- It opens the handles of a rivet tool after each squeeze.
- Datum: pivot axis, tool latched.
- It sits round a 7 mm pivot pin, between lever walls 16.6 mm apart.
- Frame: a flat web 21.7 mm below the axis, to push against.
- Lever: the inside of its back passes 10.6 mm above the axis and rises 7.4° toward the handle. Its inside corners have a 2.9 mm radius, and 22 mm behind the axis its walls have closed in to 15 mm apart.
- A sliding case passes 5.9 mm in front of the axis at its closest.
- A stored nosepiece stands in a collar on the web; the collar's near side is 16.4 mm behind the axis.
- Motion: the lever opens 32° from latched and closes 2° beyond it.
- Torque: at least 355 Nmm fully open; as little more as possible when latched, since the hand works against it.
- 100,000 a year.

The torque must still be there after 32° of opening, so the spring should be soft and well wound up. A torsion coil on the pivot pin does this in the room available.

It has about 6.3 turns of 1.8 mm spring steel wire on a 9.4 mm mean diameter, with two 25 mm legs. That gives about 9.1 Nmm per degree. Wound 78° when latched it gives 710 Nmm, and 420 Nmm when open. The latched bending stress is 32 × 710 / (π × 1.8³) = 1,240 MPa, which calls for hard-drawn or tempered spring wire.

The inside is 7.6 mm, free on the pin. The outside radius of 5.6 mm just clears the sliding case, and the coil is 13.8 mm wide between the lever's walls. The lower leg meets the web about 14 mm behind the axis, short of the nosepiece. Squeezing winds the coil tighter, the right direction for a torsion spring.

The model shows the spring wound 78°, as it sits in the latched tool. Made to that shape it would give no torque when latched. It must be made to its free shape: 6.1 turns on a 9.7 mm mean diameter, with the legs 141° apart instead of the 63° drawn.

The model, in CadQuery:

```python
"""Handle spring, drawn as it sits in the latched tool, wound up by 78 degrees.

z is the pivot axis; the coil starts at z = 0, and its lower leg points to -y.
PIVOT_X, PIVOT_Z and LEVER_BACK (x, z, corner radius) are places in the tool: x back from the nose's axis, z up from the underside of the frame.
"""

from math import asin, atan2, cos, degrees, hypot, pi, sin, tan
import cadquery as cq

PIVOT_X = 13
PIVOT_Z = 24
FRAME_T = 2.28
LEVER_T = 1.9
LEVER_BACK = [(-30, 38, 0), (24, 38, 100), (92, 46.8, 300), (169, 60.3, 450), (240, 60, 0)]
COIL_WIRE = 1.8
COIL_R = 4.7
COIL_PITCH = 1.9
COIL_TURNS = 6
COIL_LEG = 25
LEG_RIDE = 0.5  # the upper leg's tip lies so far up the lever's inside corner


def leg_angle(gap):
    """The angle of a spring leg to the face that its tip rests on, gap away from the pivot."""
    side = COIL_R + COIL_WIRE / 2
    return degrees(asin(gap / hypot(COIL_LEG, side)) - atan2(side, COIL_LEG))


BACK = cq.Vector(LEVER_BACK[1][:2])
BACK_DIR = (cq.Vector(LEVER_BACK[2][:2]) - BACK).normalized()
LOWER_LEG = leg_angle(PIVOT_Z - FRAME_T)
UPPER_LEG = leg_angle((cq.Vector(PIVOT_X, PIVOT_Z) - BACK).cross(BACK_DIR).Length - LEVER_T - LEG_RIDE) + degrees(asin(BACK_DIR.y))
COIL_ANGLE = 360 * COIL_TURNS + 180 - LOWER_LEG - UPPER_LEG
COIL_H = COIL_PITCH * COIL_ANGLE / 360


def along_coil(t):
    """The place at the fraction t of the coil, seen from its start."""
    return cq.Location((0, 0, t * COIL_H), (0, 0, 1), t * COIL_ANGLE)


def coil_path():
    """Leg, coil about z, leg. Squeezing the handles winds it tighter."""
    slope = atan2(COIL_PITCH, 2 * pi * COIL_R)
    start = cq.Vector(COIL_R, 0, 0)
    tangent = cq.Vector(0, cos(slope), sin(slope))
    level = cq.Vector(0, 1, 0)
    blend = tangent + level
    straight = level * (COIL_LEG - slope / tan(slope / 2))  # the leg less its blend arc

    lower = [
        cq.Edge.makeLine(start - blend - straight, start - blend),
        cq.Edge.makeTangentArc(start - blend, level, start),
    ]
    upper = [
        cq.Edge.makeTangentArc(start, tangent, start + blend),
        cq.Edge.makeLine(start + blend, start + blend + straight),
    ]
    turn = cq.Wire.makeHelix(COIL_PITCH, COIL_H / COIL_TURNS, COIL_R).Edges()[0]
    turns = [turn.moved(along_coil(k / COIL_TURNS)) for k in range(COIL_TURNS)]
    path = cq.Wire.assembleEdges([*lower, *turns, *[e.moved(along_coil(1.0)) for e in upper]])
    return path, start - blend - straight


path, tip = coil_path()
d = COIL_WIRE

result = (
    cq.Workplane("ZX", origin=tip.toTuple())
    .circle(d / 2)
    .sweep(path, transition="transformed")
)
```
